Through bolts clamp two plastic plates to the front and back of a thin-walled arm. Without support inside, the arm's walls would cave in. Design that support; four are needed a year.

The arm is an aluminium tube, 25 x 50 mm outside and 21 x 46 mm inside, open at its end. The plates lie on the two 25 mm wide faces. Two M5 bolts cross the tube from plate to plate, on its centre line, 13 and 39.2 mm from the open end. Each clamps with about 2 kN.

The support goes in from the open end before the plates are fitted. It must then stay in line with the bolt holes by itself. A belt runs past the arm, so keep within 15 mm of the tube's end.

The support only has to resist compression, so a block of PA12 nylon is enough. With four a year, printing from powder needs no mould and makes the lip and cross holes in one go.

The block measures 20.4 x 45.7 mm and slides into the tube. In the clamping direction 0.3 mm is free: the bolts draw the walls in by that much, and then the block carries them. It reaches about 46 mm into the tube, so both bolts pass through solid material. Less its holes, about 730 mm² share 4 kN, or 5.5 MPa.

A lip of 24 x 49 mm, 2 mm thick, stops on the tube's end and sets the depth. The bolt holes are 6 mm, which allows for printing tolerance. The leading end is chamfered to start easily. A 14 mm cross hole lies between the bolts.

The part in build123d (millimetres):

```python
"""Arm plug. A crush block whose lip stops on the end of a gripper arm.

The origin is midway between the bolts, 26.1 mm inside the tube's open end; z points out of that end, y along the bolts.
"""

from build123d import *

TUBE_W, TUBE_D, WALL = 25, 50, 2
GRID = 26.2
LEAD_IN = 0.5
SPIGOT_PLAY = 0.3
SPIGOT_R = 2
SPIGOT_W, SPIGOT_D = (side - 2 * WALL - SPIGOT_PLAY for side in (TUBE_W, TUBE_D))
ARM_TAIL, ARM_L, ARM_HOLE = 33, 157, -20
ARM_PLUG_Z, CRUSH_W, CRUSH_BELOW = ARM_HOLE + 4.5 * GRID, SPIGOT_W - 0.3, 20
ORIGIN = [(0, 0)]


def circles(plane, points, d):
    with BuildSketch(plane) as sketch:
        with Locations(*points):
            Circle(d / 2)
    return sketch.sketch


def oblong(plane, w, h, radius=0, points=ORIGIN):
    with BuildSketch(plane) as sketch:
        with Locations(*points):
            RectangleRounded(w, h, radius) if radius else Rectangle(w, h)
    return sketch.sketch


def level(z):
    return Plane.XY.offset(z)


def window(sketch):
    extrude(sketch, 1000, both=True, mode=Mode.SUBTRACT)


def through(points, d, plane=Plane.XY):
    window(circles(plane, points, d))


def end_edges(part, axis, index):
    return part.faces().sort_by(axis)[index].outer_wire().edges()


def crush_block(above):
    """Slides into a tube where two screws draw its walls together"""
    with BuildPart() as block:
        extrude(oblong(level(-CRUSH_BELOW), CRUSH_W, SPIGOT_D, SPIGOT_R), CRUSH_BELOW + above)
        chamfer(end_edges(block, Axis.Z, 0), LEAD_IN)
        through([(0, -GRID / 2), (0, GRID / 2)], 6, Plane.XZ)
        through(ORIGIN, 14, Plane.XZ)
    return block.part


end = ARM_L - ARM_TAIL - ARM_PLUG_Z
with BuildPart() as plug:
    add(crush_block(end))
    extrude(oblong(level(end), TUBE_W - 1, TUBE_D - 1, SPIGOT_R), WALL)

result = plug.part
```
